- Tells a slotted optical sensor that a slide is home. A plate washer has two such slides, and one flag should serve both: 600 a year.
- Datum: the slot's centre line, on the slide's mounting face.
- Fixing: M3 threads in that face, 11 and 18 mm to one side of the datum.
- Sensor: slot 3.1 wide, its floor 3.2 and its tips 10.8 above the sensor's base.
- First slide: moves straight toward the sensor. Mounting face and sensor base are 16 apart at home and 14 at the end stop. At home the flag must be at least 4 deep in the slot.
- Second slide: passes sideways through the slot, with the faces always 14 apart.
- Drips of salt buffer are possible; no load.

At 14 mm between the faces, the slot's floor is 10.8 from the slide. A blade that reaches 9.5 stays 1.3 clear of it. At 16 mm the same blade still stands 9.5 - (16 - 10.8) = 4.3 deep in the slot, so one length suits both slides.

An angle of 1 mm stainless 304 does the job: cut by laser, bent once, and left uncoated in the salt. The blade is centred on the datum, which leaves 1.05 mm on each side in the slot. It is 10 wide.

The foot runs 22 mm to the side, with two 3.4 mm holes at 11 and 18. Two screws stop it from turning. The nearer hole lies far enough from the bend for an M3 button head to sit on flat metal.

The model, in build123d:

```python
"""Home flag."""

from build123d import *

RIGHT = (1, 0, 0)
LEFT = (-1, 0, 0)
REAR = (0, 1, 0)
FRONT = (0, -1, 0)
CUT = Mode.SUBTRACT
CLEAR = {3: 3.4, 4: 4.5}
SHEET = 1.5
BEND_R = 1.5
FLAG_W, FLAG_T, FLAG_L, FLAG_REACH, FLAG_HOLES = 10, 1, 22, 9.5, [11, 18]


def bent(plane, legs, t=SHEET, r=BEND_R):
    """The section of a bent strip that starts along the plane's x: straight, bend, straight and so on. A negative bend turns the other way."""
    here, way = Vector(), Vector(RIGHT)
    with BuildSketch(plane) as section:
        with BuildLine():
            Line((0, 0), (0, t))
            for k, size in enumerate(legs):
                across = way.rotate(Axis.Z, 90)
                if k % 2:
                    centre = here + across * (r + t if size > 0 else -r)
                    for start in (here, here + across * t):
                        ThreePointArc(*[centre + (start - centre).rotate(Axis.Z, size * step / 2) for step in range(3)])
                    here, way = centre + (here - centre).rotate(Axis.Z, size), way.rotate(Axis.Z, size)
                elif size:
                    for start in (here, here + across * t):
                        Line(start, start + way * size)
                    here += way * size
            Line(here, here + way.rotate(Axis.Z, 90) * t)
        make_face()
    return section.sketch


with BuildPart() as flag:
    root = Plane((FLAG_L, FLAG_W / 2, 0), x_dir=LEFT, z_dir=REAR)
    extrude(bent(root, [FLAG_L - 1.5 * FLAG_T, 90, FLAG_REACH - 2 * FLAG_T], FLAG_T, FLAG_T), FLAG_W, dir=FRONT)
    with Locations(*[(x, 0, 0) for x in FLAG_HOLES]):
        Cylinder(CLEAR[3] / 2, 4 * FLAG_T, mode=CUT)

result = flag.part
```
